A drone's spray tank drops between two beams and must snap home, stay centred and resist bouncing. Four springs do this, each holding down with about 30 N. A person pulls the tank out by hand.

Datum: the middle of the beam's top face, at one tank seat.
- The beam is 30 mm wide. Two M4 rivet nuts sit in its top at ±25 mm along it; their heads are 6.9 mm across and 0.5 mm high.
- A plastic tank seat is screwed down over the same nuts, and whatever lies under it is clamped.
- The tank's side stands 36 mm inboard of the datum. A groove in it is deepest 41 mm inboard and 46.5 mm down. Its lower flank leans 35° from the vertical.

Spray and fertiliser wet everything here. Make it for 4,000 pieces a year.

Hard 301 strip gives spring and corrosion resistance in one material. It is laser cut and bent, so there is no press tool to pay for.

A flat foot, 62 x 29 mm, is clamped between beam and tank seat. Its 7.2 mm holes fit round the nuts' heads. At 0.8 mm it is thicker than those heads, so the screws clamp the spring and not the nuts.

A 20 mm wide tongue runs inboard over the beam's edge, slants down into the groove and turns back outward at its end. The sinking tank rides down the slant, and the turned end lets it ride out again.

The tongue is bent 6 mm further in than it sits. Pushed out another 5 mm by the groove's flank, it presses with about 27 N. On a 35° flank with friction of 0.25 that holds about 31 N. Friction decides much of this, so it must be tested.

The model shows the tongue free, with its lower bend 47 mm inboard. Bent to the shape in which it sits, at 41 mm, it would press with only about 12 N on its way out and hold about 14 N. The upper bend is therefore 8° more open than that shape has it.

The model, in OpenSCAD:

```openscad
/*
Tank spring. Clamped under a seat, it snaps into the tank's groove. The four centre the tank, and hold it down with about 120 N.
Drawn free, as it is bent; the groove holds the tongue 6 mm further out.
*/

$fn = 96;

SIDES = [1, -1];  // the two holes, either way along the beam
FRAME_Z = 568;
BEAM_W = 30;
BEAM_H = 60;
BEAM_OUT = 196;
BEAM_X = BEAM_OUT - BEAM_W / 2;
BEAM_TOP = FRAME_Z + BEAM_H / 2;
SADDLE_EAR = 25;
SPRING_T = 0.8;
SPRING_W = 20;
SPRING_R = 3.2;
SPRING_HOLE = 7.2;
// starts 1 mm past the plate's edge, where the outline trims it
SPRING_PATH = [
    [BEAM_OUT, BEAM_TOP + SPRING_T / 2],
    [153.5, BEAM_TOP + SPRING_T / 2],
    [133.87, 553.4],
    [141.33, 544.17]
];
BEND_STEPS = 24;

w = BEAM_W / 2;
half = SADDLE_EAR + 6;

function spring_path() = [for (p = SPRING_PATH) p - [BEAM_X, BEAM_TOP]];

function unit(v) = v / norm(v);
function heading(a, b) = atan2(b[1] - a[1], b[0] - a[0]);
function right(angle) = [sin(angle), -cos(angle)];

// The arc round corner b, for a path that turns left; out is the distance to the right of the middle line.
function bend(a, b, c, radius, out) =
    let (
        u = unit(a - b),
        v = unit(c - b),
        centre = b + (u + v) * radius / abs(u[0] * v[1] - u[1] * v[0]),
        start = heading(a, b),
        turn = (heading(b, c) - start + 360) % 360
    )
    [for (i = [0 : BEND_STEPS]) centre + (radius + out) * right(start + turn * i / BEND_STEPS)];

function side(points, radius, out) =
    let (n = len(points))
    concat(
        [points[0] + out * right(heading(points[0], points[1]))],
        [for (i = [1 : n - 2]) each bend(points[i - 1], points[i], points[i + 1], radius, out)],
        [points[n - 1] + out * right(heading(points[n - 2], points[n - 1]))]
    );

// A bent strip, from the corners [x, z] of its middle line.
module leaf(points, radius, thickness, width) {
    outer = side(points, radius + thickness / 2, thickness / 2);
    inner = side(points, radius + thickness / 2, -thickness / 2);
    rotate([90, 0, 0])
        linear_extrude(width, center = true)
            polygon(concat(outer, [for (i = [len(inner) - 1 : -1 : 0]) inner[i]]));
}

module span(x0, x1, y0, y1, r) {
    offset(r = r)
        translate([x0 + r, y0 + r])
            square([x1 - x0 - 2 * r, y1 - y0 - 2 * r]);
}

// The spring seen from above: the clamped plate and the narrower tongue.
module plan() {
    difference() {
        union() {
            span(-w, w - 1, -half, half, 2);
            translate([-BEAM_H, -SPRING_W / 2])
                square([BEAM_H, SPRING_W]);
        }
        for (s = SIDES)
            translate([0, s * SADDLE_EAR])
                circle(d = SPRING_HOLE);
    }
}

intersection() {
    leaf(spring_path(), SPRING_R, SPRING_T, 2 * half + 2);
    translate([0, 0, -BEAM_H])
        linear_extrude(BEAM_H + SPRING_T + 1)
            plan();
}
```
